Seven fan blades stand on a back plate, open at the front. Design the ring that closes them; it spins with them at 24,000 rpm.

Zero is the plate's face at the blades' foot; measure toward the inlet. The blades' front edges lie on a cone, 8.3 mm up at radius 15.8 and 4.6 mm up at radius 29, which is also the plate's radius. Each blade is about 1 mm thick there and follows these points (radius, angle anticlockwise as seen from the plate's side): 17.4 mm, 120°; 20.8 mm, 100°; 24.4 mm, 82°; 28.2 mm, 66°. Blades and plate are glass-filled nylon.

Air comes in through a fixed neck, 30.4 mm in outside diameter, that ends 9.2 mm up. The housing's floor round the neck is 11 mm up. The fan makes 2.8 kPa, and as little air as possible should slip back round your ring into the inlet. 50,000 a year.

Air that slips back at the inlet is lost suction, so I start there. The ring gets a short collar of 15.8 mm inside radius that reaches over the fixed neck by 0.9 mm. The gap between them is 0.6 mm all round, which lets the rotor run without touching, and the collar stays 0.9 mm off the housing's floor.

From the collar a cone runs out to radius 29, level with the back plate. It is 1.5 mm thick along the axis, which is 1.4 mm square to its face. Seven grooves, 0.4 mm deep, follow the blades, so the ring finds its angle by itself and each blade is held along its whole front edge. About 1.1 mm is left under the grooves.

I mould it in the same glass-filled nylon as the blades, because the two are then welded with ultrasound, and like material welds best. The mould parts at the rim's edge and at the collar's end, with its gate at the rim.

The grooves are drawn as they are moulded, before welding. Cut to the blades' own size, they would have no play for the blades to enter, and a plain floor would have nothing to start the melt. So each groove is 0.1 mm larger than its blade all round, at its ends too, and has a pointed ridge along its floor, 0.5 mm wide and 0.3 mm high. The ridge's section, 0.5 × 0.3 / 2 = 0.075 mm², melts into the room beside the blade, 2 × 0.1 × 0.4 = 0.08 mm², and the blade sinks to the floor. At each groove's outer corner only about 0.13 mm of wall is left to the rim. It is 0.4 mm high and carries nothing; if it doesn't fill in the mould, a little melt shows at the rim. Until the ridge melts, the blades reach only 0.1 mm into the grooves, so the welding fixture must centre ring and plate by their rims, both of radius 29.

The part in CadQuery (millimetres):

```python
"""Impeller shroud. The plate's face, the brief's zero, is at z = 45.5 (BACK_Z); the inlet lies toward -z."""

import math
import cadquery as cq


def polar(r, angle):
    return r * math.cos(math.radians(angle)), r * math.sin(math.radians(angle))


IMPELLER_R = 29
EYE_R = 15.8
EYE_Z = 37.6
SHROUD_RIM_Z = 41.3
BACK_Z = 45.5
BLADES = 7
BLADE_LINE = [(17.4, 120), (20.8, 100), (24.4, 82), (28.2, 66)]   # radius, angle
PLAY = 0.1                                   # of each blade in its groove, all round
GROOVE_LINE = [(17.4 - PLAY / 2, 120 + 3 * PLAY), *BLADE_LINE[1:-1], (28.2 + PLAY / 2, 66 - 2 * PLAY)]   # longer by the play at each end
RIDGE_W, RIDGE_H = 0.5, 0.3                  # starts the weld, and melts into the play


def turned(points):
    """Revolves a section of (r, z) points about z."""
    return cq.Workplane("XZ").polyline(points).close().revolve(360, (0, 0), (0, 1))


def groove():
    """The room of a backward-curved blade with its play; it sinks 0.4 into the shroud."""
    sections = []
    for z, half in ((EYE_Z - 1, 0.46 + PLAY), (BACK_Z + 0.5, 0.58 + PLAY)):
        outer, inner = [[polar(r + side * half, angle + 1.3 * side * half) for r, angle in GROOVE_LINE] for side in (1, -1)]
        sections.append(
            cq.Workplane("XY", origin=(0, 0, z))
            .spline(outer)
            .lineTo(*inner[-1])
            .spline(inner[-2::-1], includeCurrent=True)
            .close()
            .val()
        )
    blade = cq.Workplane(obj=cq.Solid.makeLoft(sections, True))
    return blade.cut(turned([(0, 30), (IMPELLER_R, 30), (IMPELLER_R, SHROUD_RIM_Z - 0.4), (EYE_R, EYE_Z - 0.4), (0, EYE_Z - 0.4)]))


def ridge():
    """A pointed ridge along the groove's floor; its foot sinks 0.2 into the shroud."""
    line = cq.Workplane("XY").spline([polar(r, angle) for r, angle in BLADE_LINE]).val()
    foot = RIDGE_W / 2 * (RIDGE_H + 0.2) / RIDGE_H
    sections = []
    for k in range(9):
        at, way = line.positionAt(k / 8), line.tangentAt(k / 8)
        floor_z = EYE_Z - 0.4 + (at.Length - EYE_R) * (SHROUD_RIM_Z - EYE_Z) / (IMPELLER_R - EYE_R)
        across = cq.Plane(origin=(at.x, at.y, floor_z), xDir=(-way.y, way.x, 0), normal=(way.x, way.y, 0))
        sections.append(cq.Workplane(across).polyline([(-foot, -0.2), (foot, -0.2), (0, RIDGE_H)]).close().val())
    return cq.Workplane(obj=cq.Solid.makeLoft(sections, True))


part = turned([(EYE_R, EYE_Z - 2.2), (EYE_R + 1.2, EYE_Z - 2.2), (EYE_R + 1.3, EYE_Z - 1.1), (IMPELLER_R, SHROUD_RIM_Z - 1.5), (IMPELLER_R, SHROUD_RIM_Z), (EYE_R, EYE_Z)])
blade_groove, weld_ridge = groove(), ridge()
for k in range(BLADES):
    part = part.cut(blade_groove.rotate((0, 0, 0), (0, 0, 1), 360 * k / BLADES))
for k in range(BLADES):
    part = part.union(weld_ridge.rotate((0, 0, 0), (0, 0, 1), 360 * k / BLADES))

result = part
```
